- On a vacuum lifting frame, a worker at either end can pull a wire to signal that the pane should be let go. This part turns the pull into a switch movement.
- Datum: the switch's spindle. It ends in a 9 mm square, 3.8 mm high, on a 14 mm round shoulder, with an M6 thread in its end.
- The switch turns 15° in one direction and springs back.
- Two steel wires, 2 mm thick, lead away to opposite sides. Either must turn the spindle the same way, and each must be adjustable.
- A wire should move about 30 mm for the full turn, so that a light touch doesn't trip it.
- Outdoors, handled with gloves. 150 a year.

Wires pulling in opposite directions turn a spindle the same way if they act on opposite ends of one double lever. It is a single flat piece, laser cut from 4 mm S355 and zinc plated.

Each arm is 125 mm long. Over 15° its end travels 125 × 0.262 = 33 mm, close to the wanted wire movement.

The arms taper from a 20 mm radius at the hub to 11 mm at the ends, with the most width where the bending is greatest.

A 9.2 mm square hole fits the spindle, so the drive doesn't depend on friction. The plate is nominally 0.2 mm thicker than the square is high, so that the M6 screw clamps the lever to the shoulder instead of bottoming on the spindle. The screw alone doesn't ensure that: hot-rolled 4 mm sheet can be about 0.25 mm thin, which puts it 0.05 mm below the top of the square, and a 10.5 mm button head overlaps the 9.2 mm hole by only 0.65 mm a side. A conical spring washer for M6, 14 mm across, must go under the head. It bears outside the hole's corners, which are 13 mm apart, and still presses on a thin plate.

An M4 thread at each end takes the screw that grips the wire, so its length can be set on the machine.

The part in FreeCAD (millimetres):

```python
"""Release lever."""

import math
import FreeCAD as App
import Part
from FreeCAD import Vector

SIDES = (-1, 1)
LEVER_R = 125
LEVER_T = 4


def lever_outline(ra, rb):
    """A round hub and two round ends joined by straight flanks."""
    lean = math.acos((ra - rb) / LEVER_R)
    ax, ay = ra * math.sin(lean), ra * math.cos(lean)
    bx, by = rb * math.sin(lean), LEVER_R + rb * math.cos(lean)
    tip = LEVER_R + rb
    curves = [
        Part.Arc(Vector(ax, -ay, 0), Vector(ra, 0, 0), Vector(ax, ay, 0)),
        Part.LineSegment(Vector(ax, ay, 0), Vector(bx, by, 0)),
        Part.Arc(Vector(bx, by, 0), Vector(0, tip, 0), Vector(-bx, by, 0)),
        Part.LineSegment(Vector(-bx, by, 0), Vector(-ax, ay, 0)),
        Part.Arc(Vector(-ax, ay, 0), Vector(-ra, 0, 0), Vector(-ax, -ay, 0)),
        Part.LineSegment(Vector(-ax, -ay, 0), Vector(-bx, -by, 0)),
        Part.Arc(Vector(-bx, -by, 0), Vector(0, -tip, 0), Vector(bx, -by, 0)),
        Part.LineSegment(Vector(bx, -by, 0), Vector(ax, -ay, 0)),
    ]
    return Part.Face(Part.Wire([c.toShape() for c in curves]))


def make_release_lever():
    lever = lever_outline(20, 11).extrude(Vector(0, 0, LEVER_T))
    lever = lever.cut(Part.makeBox(9.2, 9.2, LEVER_T + 2, Vector(-9.2 / 2, -9.2 / 2, -1)))
    for s in SIDES:
        lever = lever.cut(Part.makeCylinder(4 / 2, LEVER_T + 2, Vector(0, s * LEVER_R, -1)))
    return lever


result = make_release_lever()
Part.show(result)
```
